Each of the six arms of a cargo drone is rooted in a short fixed member, 900 a year, which carries the folding hinge and lets the arm's leads through: two of 5 mm and one of 3.5 mm, with their lugs. Measured from its inner end, half clamps with a 40 mm seat grip it from 9 to 23, a root socket bored 40.2 from 61 to 121, and a hinge socket bored 40.2 from 150 to a stop at 215. The root socket has 4.2 mm side holes at 75 and 89, the hinge socket at 164 and 197, all level with the axis on both sides. The rotor lifts with up to 255 N at 925 from the same end, outdoors in rain.

A 40 mm tube fits all three seats and leaves its bore free for the leads. I saw it from drawn 7075-T6 to 215 mm, from the inner end to the hinge socket's stop, and anodise it.

Bending is worst where the tube leaves the root socket, at 121: 255 N x 0.804 m = 205 N m. With a 1.5 mm wall the section modulus is 1,683 mm³, so the stress is 122 MPa against a yield of about 500. The 37 mm bore passes the leads and their lugs easily.

Eight holes of 4.2 mm match those in the sockets and take 4 mm blind rivets. They fix depth and roll, so that the hinge stays level even if a clamp slackens. They lie on the sides, at the height of the axis, where lift hardly stresses the tube. All are drilled in one jig, because the angle between the two pairs sets the rotor's tilt.

CAD program (FreeCAD, mm):

```python
"""Stub tube."""

import FreeCAD as App
import Part
from FreeCAD import Vector

X = Vector(1, 0, 0)
Y = Vector(0, 1, 0)
TUBE, TUBE_WALL = 40, 1.5
STUB_FROM, STUB_TO = 165, 380
RIVET_HOLE = 4.2
ROOT_X = 226
ROOT_RIVETS = (14, 28)  # they set the stub's depth and roll, and keep it if the clamps slacken
SOCKET_RIVETS = (329, 362)


def tube(diameter, wall, length):
    outside = Part.makeCylinder(diameter / 2, length, Vector(0, 0, 0), X)
    bore = Part.makeCylinder(diameter / 2 - wall, length + 2, Vector(-1, 0, 0), X)
    return outside.cut(bore)


def side_holes(places, diameter, d):
    """Drills that go right across the tube, through both walls."""
    return [Part.makeCylinder(d / 2, diameter + 4, Vector(x, -diameter / 2 - 2, 0), Y) for x in places]


STUB_HOLES = side_holes([ROOT_X + x - STUB_FROM for x in ROOT_RIVETS] + [x - STUB_FROM for x in SOCKET_RIVETS], TUBE, RIVET_HOLE)

stub = tube(TUBE, TUBE_WALL, STUB_TO - STUB_FROM)
for hole in STUB_HOLES:
    stub = stub.cut(hole)

result = stub
Part.show(result)
```
